- A panel gripper has two side frames, each with an upper and a lower beam of 40 x 40 mm slotted aluminium profile. This part keeps the two beams apart and square.
- Free height between the beams' facing sides: 65 mm.
- An M8 screw runs upright through the part's middle and clamps it between the beams with about 15 kN.
- At both ends it stands across a profile slot that is 8.2 mm wide.
- Fast turns push the lower beam sideways, with up to 450 N for each of these parts.
- Every gramme counts toward the robot's payload.
- Four per gripper: 2,000 a year.

Clamped by one screw, a spacer resists tipping through the width of its ends. The side force makes 450 x 32.5 mm = 15 N m at each end. With 30 mm outside diameter, it would tip right over at 15 kN x 15 mm = 225 N m, but an end begins to gape well before that. The face that the slot leaves has a section modulus of about 1520 mm³ in its weaker direction, along the slot, and an area of 460 mm². The preload thus keeps it shut up to 15 kN x 1520 / 460 = 50 N m, over three times the load, so the joint stays shut.

The ends also bridge the slots. Of the tube's 628 mm², about 460 rest on the profile, which gives 33 MPa, harmless for both. The 10 mm bore leaves 1 mm round the screw, so it drops through easily.

I saw the part from 6063-T6 tube, 30 x 10 mm, to 65 mm. Aluminium keeps it near 0.11 kg; steel would nearly triple that. The cut must be square, because these end faces set the frame's angle. Nothing else needs machining, which suits a part made by the thousand.

CAD program (build123d, mm):

```python
"""Beam post. Clamped between the upper and the lower beam, it keeps a side frame square."""

from build123d import *

PROFILE = 40
BEAM_GAP = 105
BEAM_POST = (10, 30)


def turned(profile, at=(0, 0)):
    """A body of revolution about z, from (radius, z) points."""
    return Solid.revolve(Face(Wire.make_polygon([(at[0] + r, at[1], z) for r, z in profile])), 360, Axis((*at, 0), (0, 0, 1)))


def ring(bore, outside, low, high):
    return turned([(bore / 2, low), (outside / 2, low), (outside / 2, high), (bore / 2, high)])


def make_ring(bore, outside, height):
    with BuildPart() as part:
        add(ring(bore, outside, 0, height))
    return part.part


result = make_ring(*BEAM_POST, BEAM_GAP - PROFILE)
```
